A floor-standing control cabinet needs its end wall, where power, air and signals come in. Datum: the wall's middle, and the top of the base plate. Places are given across and up, seen from inside the cabinet, with plus to the right.

- The wall reaches from the base plate up to the deck's underside at 558 mm.
- The cabinet is 384 mm wide. The deck above has its two corners cut off by 42 mm at 45°, and the wall must follow that outline to meet the side walls.
- Main switch for a 22.3 mm hole: 70 mm across, 445 up.
- Two M16 glands: (70, 95) and (−30, 335).
- Three M16 sockets: (20, 235), (−20, 235) and (−60, 235).
- Air regulator, hung outside on two M4 screws at (−133, 387) and (−103, 387). It must come off from outside.
- Visible outside; dusty, dry hall. 200 a year.

One sheet can make the wall and both cut-off corners. It is 2 mm DC01, laser cut with all its holes and bent twice by 45°. Separate corner strips would add two long welds to grind on the face that people see. The bent strips also stiffen a wall 558 mm high that carries a regulator.

The flat middle is about 297 mm wide and each bent strip has a flat of about 58 mm. The strips end where the side walls begin, so the only upright welds lie at the sides.

The M16 glands and sockets get 16.5 mm holes and are held by their own nuts. The regulator has to come off from outside, so its two M4 screws go into self-clinching nuts. The sheet has 5.4 mm holes for these.

The top edge is straight, because the deck lies flat on it.

CAD program (OpenSCAD, mm):

```openscad
// Rear end.
//
// x runs across from the wall's middle, and y up from the floor: the top of the base plate is at y = 135. The outer face is at z = 0, and +z points into the cabinet.

$fn = 96;
eps = 0.01;

CLINCH = [5.4, 7.9];  // M4 self-clinching nut: hole in the sheet, body
HALF_W = 192;
CORNER = 42;
SHEET = 2;
BAR_T = 5;
BEAM = [50, 120];
PLATE_T = 10;
PLINTH = BAR_T + BEAM[1] + PLATE_T;
DECK = 696;
DECK_T = 3;
CONTROL_HOLE = 22.3;
// x and y on the rear end
ISOLATOR_AT = [70, 580];
MAINS_AT = [70, 230];
AIR_AT = [-30, 470];
REGULATOR_AT = [-118, 490];
LINE_SOCKETS = [[20, 370], [-20, 370], [-60, 370]];  // guard, line, network

SETBACK = 2 * SHEET * tan(22.5);

module drill(seats, d) {
    for (at = seats)
        translate([at[0], at[1], -eps])
            cylinder(d = d, h = SHEET + 2 * eps);
}

// Half of the wall's section, from the middle to the far end of the chamfer; the bend's inside radius is the sheet's thickness.
module half_section(angle = 45) {
    half = HALF_W - CORNER - SETBACK;
    leg = CORNER * sqrt(2) - SETBACK;
    centre = [half, 2 * SHEET];
    along = leg * [cos(angle), sin(angle)];
    steps = 12;

    function bend(r, a) = centre + r * [sin(a), -cos(a)];

    polygon(concat(
        [[0, 0]],
        [for (i = [0 : steps]) bend(2 * SHEET, angle * i / steps)],
        [bend(2 * SHEET, angle) + along, bend(SHEET, angle) + along],
        [for (i = [steps : -1 : 0]) bend(SHEET, angle * i / steps)],
        [[0, SHEET]]
    ));
}

// A wall with the two corner chamfers bent on.
module end_panel(bottom, top) {
    translate([0, top, 0])
        rotate([90, 0, 0])
            linear_extrude(height = top - bottom)
                for (side = [0, 1])
                    mirror([side, 0, 0])
                        half_section();
}

regulator_screws = [for (x = [-15, 15]) [x, 32]];

module rear_end() {
    difference() {
        end_panel(PLINTH, DECK - DECK_T);
        drill([ISOLATOR_AT], CONTROL_HOLE);
        drill(concat([MAINS_AT, AIR_AT], LINE_SOCKETS), 16.5);
        drill([for (s = regulator_screws) REGULATOR_AT + s], CLINCH[0]);
    }
}

rear_end();
```
